- One-litre flask in which a rotary evaporator boils off solvent. It turns at up to 200 rpm, tilted 15 to 45 degrees, partly dipped in a water or oil bath of up to 180 C.
- Charge: up to half a litre of ethanol, acetone or dichloromethane; allow 10 N, and 3 N for the flask.
- Vacuum down to 15 mbar.
- Datum: the mouth of the joint. The flask sits on an NS 29/32 cone, 29.2 mm at the mouth, 1:10, 32 mm long.
- A spring clip grips a 35 mm neck and hooks behind a shoulder 6 mm from the mouth. Its bridge passes 20.5 mm from the axis.
- An ejector nut of 33 mm bore pushes on the mouth's end face to free a stuck joint.
- Bath: 238 mm across inside. At 30 degrees and the lowest setting, the mouth is 187 mm above its floor and 129 mm to the side of its centre.
- Needed: 1,500 a year. Washed by hand.

Hot oil outside, solvent inside and a vacuum call for borosilicate glass. The flask is blown on a glass lathe and annealed, and only the socket is ground.

The body is a pear: a ball of 130 mm with a straight cone up to the neck. It holds about 1.15 litres below the neck, so half a litre fills it less than half.

The wall is 2.2 mm. On the ball, the air's pressure gives 0.1 x 65 / (2 x 2.2) = 1.5 MPa of compression, which is little for glass. The ball's centre lies 101 mm beyond the neck, so the full flask bends the neck with 13 N x 101 mm = 1.3 N m, or 0.75 MPa.

A bead 39 mm across and 6 mm long surrounds the mouth. Behind it the clip gets a 2 mm ledge with a rounded edge, and in front the ejector pushes on the flat ring between 33 and 36 mm. The bead clears the clip's bridge by 1 mm. The glass round the socket is thicker than the body, at 3 mm or more.

The model, in FreeCAD:

```python
"""Evaporating flask. The mouth of the joint is at z = 113, with the ball above it."""

import math
import FreeCAD as App
import Part
from FreeCAD import Vector

FLASK_NECK = 35
NS_D, NS_L, NS_Z = 29.2, 32, 113  # NS 29/32, taper 1:10
FLASK_R = 65
FLASK_Z = 259


def polar(r, angle):
    return r * math.cos(math.radians(angle)), r * math.sin(math.radians(angle))


def corners(points):
    """(x, z), (x, z, radius) for a rounded corner, (x, z, xm, zm) for an arc to here: as a chain of (end, arc's middle or None)."""
    chain = []
    for k, p in enumerate(points):
        here = Vector(p[0], 0, p[1])
        if len(p) == 3:
            a, b = [(Vector(q[0], 0, q[1]) - here).normalize() for q in (points[k - 1], points[(k + 1) % len(points)])]
            half = math.acos(a.dot(b)) / 2
            reach = p[2] / math.tan(half)
            middle = here + (a + b).normalize() * (p[2] / math.sin(half) - p[2])
            chain += [(here + a * reach, None), (here + b * reach, middle)]
        else:
            chain.append((here, Vector(p[2], 0, p[3]) if len(p) == 4 else None))
    return chain


def half_section(points):
    """Half a section, (radius, z), ready to revolve."""
    chain = corners(points)
    edges = []
    for (a, _), (b, mid) in zip(chain[-1:] + chain, chain):
        curve = Part.LineSegment(a, b) if mid is None else Part.Arc(a, mid, b)
        edges.append(curve.toShape())
    return Part.Face(Part.Wire(edges))


def arc(r, z, a, b):
    """The arc from a to b degrees above the equator of a ball at height z."""
    (x, y), (xm, ym) = polar(r, b), polar(r, (a + b) / 2)
    return x, z + y, xm, z + ym


def ball(r, z, a):
    return arc(r, z, a, a)[:2]


def flask():
    r, end = FLASK_R, NS_Z + NS_L
    outside = [
        (19.5, NS_Z, 1.5),
        (19.5, NS_Z + 6, 1.5),
        (FLASK_NECK / 2, NS_Z + 6),
        (FLASK_NECK / 2, end + 13, 20),
        ball(r, FLASK_Z, -31),
        arc(r, FLASK_Z, -31, 90),
    ]
    # the room inside, from the top down to the mouth
    room = [
        ball(r - 2.2, FLASK_Z, 90),
        arc(r - 2.2, FLASK_Z, 90, -31),
        (15.3, end + 13.6, 22),
        (15.3, end + 5, 3),
        ((NS_D - NS_L / 10) / 2, end),
        (NS_D / 2, NS_Z),
    ]
    return half_section(outside + room)


glass = flask().revolve(Vector(0, 0, 0), Vector(0, 0, 1), 360)

result = glass
Part.show(result)
```
